A hoist control is wired on site with any cable from 8 to 22 mm, and one loose piece must hold that cable in its saddle so that tugs do not reach the terminals; the 200 N hanging load is on a separate wire. Taking the cable's axis as datum, the saddle is the upper half of a 23 mm bore with two teeth 6.4 mm apart and 1.4 mm thick, whose tips lie 10.3 mm above the axis; two 7.6 mm posts at ±15.5 mm end level with the axis and take 3.5 × 25 mm tapping screws from below, and the cover is 28 mm below. It works inside the housing at -25 to +40 °C, beside 230 V wiring, in a quantity of 30,000 a year.

No single face suits the whole range, so the bar has two and the installer turns it over.

For thin cable a rounded nose stands 6 mm above the bar and passes between the posts. A flat bar would stop on the posts with 10.3 mm left under the teeth, and an 8 mm cable would lie loose. The nose is 4 mm thick and presses the cable towards the 5 mm gap between the teeth, which kinks it; with the bar hard on the posts, the nose itself is still 4.3 mm below their tips.

For thick cable the flat back goes up. With the nose on a 22 mm cable, the screws would have only about 1 mm left in the posts; the flat back gives them 6 mm more.

The bar is injection moulded in flame-retardant glass-filled nylon. It is a 2.5 mm plate, 40 × 9 mm, with the nose as a 4 mm rib and a 6 mm high boss round each screw, so there is no thick block to sink. The screw holes are 3.8 to 4 mm.

CAD program (OpenSCAD, mm):

```openscad
// Clamp bar.

$fn = 96;

WIDTH = 78;
CLAMP_Y = 15.5;
CLAMP_W = 9;
BAR_H = 6;
BAR_NOSE = 6.5;
TAPER = 1;
eps = 0.01;

module at_clamps() {
    for (y = [-CLAMP_Y, CLAMP_Y])
        translate([0, y, -BAR_H])
            children();
}

// Side view of the bar, with its round nose
module side_profile() {
    translate([0, -BAR_H])
        circle(BAR_H + BAR_NOSE, $fn = 192);
    translate([-CLAMP_Y, -BAR_H])
        square([2 * CLAMP_Y, BAR_H]);
}

// Cross-section of the web, narrower towards the top
module web_profile() {
    bottom = 4 / 2;
    top = bottom - 2 * BAR_H * tan(TAPER);
    polygon([[-bottom, -BAR_H], [bottom, -BAR_H], [top, BAR_H], [-top, BAR_H]]);
}

module web() {
    intersection() {
        rotate([90, 0, 90])
            linear_extrude(CLAMP_W, center = true)
                side_profile();
        rotate([90, 0, 0])
            linear_extrude(WIDTH, center = true)
                web_profile();
    }
}

difference() {
    union() {
        web();
        hull()
            at_clamps()
                cylinder(d = CLAMP_W, h = 2.5);
        at_clamps()
            cylinder(r1 = 4, r2 = 3.8, h = BAR_H);
    }
    at_clamps()
        translate([0, 0, -eps])
            cylinder(r1 = 1.9, r2 = 2, h = BAR_H + 2 * eps);
}
```
